- Joins one half of a steel flexure pivot to a turning frame, and catches the other half if the leaves are overloaded.
- Datum, mm: pivot axis z; z 0 on the frame's hub face, positive outward.
- Pivot: 7.94 in diameter, 12.7 long, inner end at z −3. The half to be bonded ends at z 3.05; the free half starts at 3.65 and turns ±0.57°. Its core reaches the inner end inside a 7 mm circle and must run free.
- Hub: 10 mm bore, 3.7 deep; face x ±8.5, y up to 7.3; M2 threads at (±5.7, 4.8).
- A balance weight covers the face from y −4.3 forward, and leaves a radius of 5.3 round the axis.
- A fixed clamp begins at z 5.3.
- Launch at 50 g: 13 N. Vacuum, 4 K.
- 4 a year.

Bore, spigot and catching skirt must share one axis to within a few hundredths, so they are turned in one chucking from aluminium 6061-T6. The flange is squared and drilled afterwards.

The 9.98 mm spigot centres the piece in the hub. A 1.8 mm flange takes two countersunk M2 screws on the side that the balance weight leaves free.

The pivot's inner end seats on a lip with a 7 mm hole, so its core runs free. The bond is a land only 2.5 mm long, bored 7.98 mm. A short land leaves little steel for the aluminium to shrink against.

Elsewhere the bore is 8.07 mm. The skirt runs on to z 5 and stands round the free half with (8.07 − 7.94)/2 = 0.065 mm of room. It never touches in use but catches that half before the leaves bend far. The 0.3 mm left before the fixed clamp limits travel along the axis.

The model, in build123d:

```python
"""Jiggle sleeve. Bonded to the pivot's inner half, which seats on its lip; its skirt stands round the fixed half as a launch stop. The flange sits on z = 0."""

from build123d import *

THREAD = {2: (0.4, 1.6, 2.2), 2.18: (0.454, 1.8, 2.4), 2.5: (0.45, 2.05, 2.7), 3: (0.5, 2.5, 3.2), 4: (0.7, 3.3, 4.5)}
LEAD_IN = 0.3
M2_COUNTERSINK = 4.5
PIVOT_SLEEVE = 6.05
CORE_RELIEF = (7, 0.4)  # under a pivot's end, so that only its sleeve seats and the other half's core runs free
SLEEVE_D = 10
CAPTURE_D = 8.07
LIP = 0.5
BOND_D, BOND_L, BOND_SETBACK = 7.98, 2.5, 0.2  # a sleeve holds its pivot on a short land beside the split, which leaves little steel to shrink against
HUB_HALF = 8.5
HUB_Z = (19.3, 22.3)
HUB_BACK = 7.3
JIGGLE_PIVOT_Z = 19.3
WEIGHT_SCREWS = [(x, -6.8) for x in (-5.7, 5.7)]
SLEEVE_SCREWS = [(x, 4.8) for x, _ in WEIGHT_SCREWS]
SLEEVE_FLANGE_T = 1.8
SLEEVE_FRONT, SKIRT_Z = -4, 27.3


def span(a, b, r=0.0, mode=Mode.ADD):
    """A rectangle over the ranges a and b, with corners of radius r."""
    with Locations((sum(a) / 2, sum(b) / 2)):
        size = abs(a[1] - a[0]), abs(b[1] - b[0])
        return RectangleRounded(*size, r, mode=mode) if r else Rectangle(*size, mode=mode)


def turned(points):
    """The section (radius, z) of a round piece."""
    with BuildSketch(Plane.XZ) as section:
        Polygon(*points, align=None)
    return section.sketch


FIT = 0.02


def sleeve_bore(mouth, split, lip):
    """Corners (radius, z) of a capture sleeve's bore, from its mouth to its lip; split is where the pivot's bonded half begins.
    That half goes in first, so the free half never meets the epoxy, and what is pushed ahead stays in the wider part behind the land."""
    way, wide, land = (1 if lip > mouth else -1), CAPTURE_D / 2, BOND_D / 2
    first, last = split + way * BOND_SETBACK, split + way * (BOND_SETBACK + BOND_L)
    return [(wide + LEAD_IN, mouth), (wide, mouth + way * LEAD_IN), (wide, first - way * 0.1), (land, first), (land, last), (wide, last + way * 0.2),
            (wide, lip), (CORE_RELIEF[0] / 2, lip)]


SPIGOT_D, SPIGOT_Z = SLEEVE_D - FIT, JIGGLE_PIVOT_Z - LIP - HUB_Z[1]
JIGGLE_BORE = sleeve_bore(SKIRT_Z - HUB_Z[1], JIGGLE_PIVOT_Z + PIVOT_SLEEVE - HUB_Z[1], JIGGLE_PIVOT_Z - HUB_Z[1])

r, low, high = SPIGOT_D / 2, SPIGOT_Z, SKIRT_Z - HUB_Z[1]
with BuildPart() as sleeve:
    with BuildSketch():
        span((-HUB_HALF, HUB_HALF), (SLEEVE_FRONT, HUB_BACK))
        Circle(r - 0.5, mode=Mode.SUBTRACT)
    extrude(amount=SLEEVE_FLANGE_T)
    revolve(turned([*JIGGLE_BORE, (CORE_RELIEF[0] / 2, low), (r - LEAD_IN, low), (r, low + LEAD_IN), (r, high)]), Axis.Z)
    with Locations(*[(*p, SLEEVE_FLANGE_T) for p in SLEEVE_SCREWS]):
        CounterSinkHole(THREAD[2][2] / 2, M2_COUNTERSINK / 2, SLEEVE_FLANGE_T, 90)

result = sleeve.part
```
